This gear wheel drives the outermost of three concentric shafts in a robot's forearm, and also houses the rear bearing of the next shaft in. Measure from its rear face. A pinion of module 2 with 30 teeth stands 110 mm from the axis and spans −1 to 17 mm. A bearing of 35 x 55 x 10 mm must sit flush in the rear face. The wheel's own shaft, ground to 50.03 mm, starts at 13 mm with a 1.5 mm chamfer and has a keyseat 6 mm wide, whose key stands 1.5 mm proud. At 35 mm the hub meets the inner ring of a bearing of 50 x 80 mm. The room is 180 mm across, and another wheel turns 8 mm behind. Peak torque is 63 N m at 1,400 rpm, in grease. Yearly need: 400.

A centre distance of 110 mm with module 2 leaves 80 teeth for the wheel: 160 mm on the pitch circle and 164 over the tips. The tooth force is 63 / 0.08 = 790 N. On a 16 mm face that bends the teeth with about 790 / (16 × 2 × 0.4) = 62 N/mm², so wear decides the material. I use 16MnCr5, hobbed, case-hardened and ground.

The bore has three steps. A 54.98 mm recess, 10 mm deep, takes the inner shaft's bearing. A lip of 44 mm bore and 3 mm thickness separates it from the wheel's own shaft, which butts on it and so finds its place when pressed in. The lip's 0.5 mm chamfer opens its face to 45 mm, and the shaft's chamfer leaves its end 47.03 mm across, so they meet on a ring 1 mm wide. With a bore of 46 mm that ring would be only 0.015 mm wide. The lip still clears the inner ring of the bearing in the recess, which is about 42 mm across. The remaining 22 mm is bored to 50 mm, for 0.03 mm of press.

The keyway is broached right through, lip included. The hub is 70 mm across, which leaves 8 mm over the keyway, and narrows to 58 mm for its last 2 mm, so that it touches only the bearing's inner ring.

The model, in FreeCAD:

```python
"""J4 wheel, on the outermost shaft. Its rear face lies at z = -101, and z points forward, to the hub's end at -66."""

import FreeCAD as App
import Part
from FreeCAD import Vector
from math import acos, cos, degrees, pi, radians, sin, tan

BACKLASH = 0.06
KEY_WIDTH, KEY_HEIGHT, KEY_SUNK = 6, 4, 2.5  # DIN 6885-3, for thin tubes; it backs up a press fit
WHEEL_TEETH = 80
WRIST_MODULE = 2
WHEEL_WIDTH = 16

# rows: (diameter, up to z)
start = -101
outside = [(164, -85), (70, -68), (58, -66)]
inside = [(54.98, -91), (44, -88), (50, -66)]  # a tube butts on the lip in its wheel
chamfer = 0.5
bore = 50

AXIS = Vector(0, 0, 1)


def polar(r, angle):
    return Vector(r * cos(radians(angle)), r * sin(radians(angle)), start)


def contour(start, rows, chamfer, way=1):
    """(radius, z) along stepped diameters, the outer corners chamfered; way is -1 in a bore."""
    points, z = [], start
    for k, (d, end) in enumerate(rows):
        for at, inward, other in ((z, 1, k - 1), (end, -1, k + 1)):
            step = way * (d - rows[other][0]) / 2 if 0 <= other < len(rows) else 2 * chamfer
            c = min(chamfer, step / 2)
            points += [(d / 2 - way * c, at), (d / 2, at + inward * c)][::inward] if c > 0.1 else [(d / 2, at)]
        z = end
    return points


def turn():
    """The turned blank, its seam in a tooth gap and in the keyway."""
    corners = contour(start, outside, chamfer) + contour(start, inside, chamfer, -1)[::-1]
    profile = Part.makePolygon([Vector(r, 0, z) for r, z in corners + corners[:1]])
    blank = Part.Face(profile).revolve(Vector(0, 0, 0), AXIS, 360)
    return blank.rotated(Vector(0, 0, 0), AXIS, 180 / WHEEL_TEETH)


def keyway_top(d):
    return d / 2 + KEY_HEIGHT - KEY_SUNK + 0.3


def keyway(d, start, end):
    return Part.makeBox(keyway_top(d), KEY_WIDTH, end - start, Vector(0, -KEY_WIDTH / 2, start))


def half_tooth(module, teeth, r, thinned=BACKLASH):
    """Half the angle that a 20 degree involute tooth takes at radius r."""
    base, involute = module * teeth / 2 * cos(radians(20)), lambda a: tan(a) - a
    return degrees((pi / 2 - thinned / module) / teeth + involute(radians(20)) - involute(acos(base / r)))


def tooth_gaps(module, teeth):
    """The gaps between spur teeth, one of the teeth on +x."""
    pitch = module * teeth / 2
    root, tip = pitch - 1.25 * module, pitch + 1.1 * module
    flank = [polar(r, 180 / teeth - half_tooth(module, teeth, r)) for r in (root, (root + tip) / 2, tip)]
    other = [Vector(p.x, -p.y, p.z) for p in flank]
    edges = [Part.Arc(*flank).toShape(),
             Part.makeLine(flank[-1], other[-1]),
             Part.Arc(*other[::-1]).toShape(),
             Part.makeLine(other[0], flank[0])]
    gap = Part.Face(Part.Wire(edges)).extrude(Vector(0, 0, WHEEL_WIDTH))
    return [gap.rotated(Vector(0, 0, 0), AXIS, (k + 0.5) * 360 / teeth) for k in range(teeth)]


part = turn()
part = part.cut(tooth_gaps(WRIST_MODULE, WHEEL_TEETH))
part = part.cut(keyway(bore, start, outside[-1][1]))

result = part
Part.show(result)
```
